Every relay is calibrated once, closed and under current. For this we need an adjustable hinge between a rocking link and the release lever.

Datum: the link's rear face, on the axis of its holes; distances along that axis.
- Link: a channel 7.6 mm wide in front of the face, with 0.8 mm flanges and a 1.48 mm hole in each.
- Lever: two 0.8 mm flanges between 0.2 and 8.0 mm behind the face, with 2.4 mm holes. It must rock freely and loads the hinge with 4.6 N.
- Housing wall: 8.7 mm behind the face, with a 3.2 mm hole for a screwdriver.

The trip point must shift by at least 0.8 mm of sensor travel either way; 1 mm at the hinge gives 2.7 mm there. Once set, it has to hold by itself for the relay's life. 200,000 a year.

Turning the part should move the lever's hinge sideways, so it has two cylinders with offset axes. An offset of 0.35 mm gives 0.35 × 2.7 = 0.9 mm either way.

The lever rocks on the journal, 2.3 mm across and 8.2 mm long. The spigot, 7.8 mm long, sits in the link. Its first 1.5 mm measures 1.5 mm across and is forced into the 1.48 mm hole of the near flange, which gives the stiff turn that keeps the setting. The rest is 1.45 mm and slips through both holes; a small chamfer leads it in.

The spigot's far side lies 0.35 + 0.75 = 1.1 mm from the journal's axis, inside its 1.15 mm radius. So the whole part comes from 2.3 mm wire: cropped and slotted on a header, the spigot then turned in eccentric jaws. The slot, 0.5 mm wide and 0.7 mm deep, faces the hole in the wall.

Stainless 304 needs no plating, which would upset the fit. Bending at the spigot is 4.6 × 4.1/0.33 = 57 MPa.

The part in FreeCAD (millimetres):

```python
"""Calibration eccentric. The release lever rocks on its slotted journal; its spigot turns stiffly in the link"""

import FreeCAD as App
import Part
from FreeCAD import Vector

PIVOT_D = 1.5
JOURNAL_D = 2.3
JOURNAL_L = 8.2
JOURNAL_SLOT = (0.5, 0.7)
ECCENTRIC = 0.35
SPIGOT_L = 7.8
SPIGOT_SEAT = 1.5
PILOT_D = 1.45

pilot = Part.makeCylinder(PILOT_D / 2, SPIGOT_L, Vector(0, 0, -SPIGOT_L))
tip = [e for e in pilot.Edges if abs(e.CenterOfMass.z + SPIGOT_L) < 0.001]
pilot = pilot.makeChamfer(0.15, tip)

seat = Part.makeCylinder(PIVOT_D / 2, SPIGOT_SEAT, Vector(0, 0, -SPIGOT_SEAT))
journal = Part.makeCylinder(JOURNAL_D / 2, JOURNAL_L, Vector(0, ECCENTRIC, 0))
pin = pilot.fuse(seat).removeSplitter().fuse(journal).removeSplitter()

slot = Part.makeBox(
    2 * JOURNAL_D,
    JOURNAL_SLOT[0],
    JOURNAL_SLOT[1] + 1,
    Vector(-JOURNAL_D, ECCENTRIC - JOURNAL_SLOT[0] / 2, JOURNAL_L - JOURNAL_SLOT[1]),
)
pin = pin.cut(slot)

result = pin.removeSplitter()
Part.show(result)
```
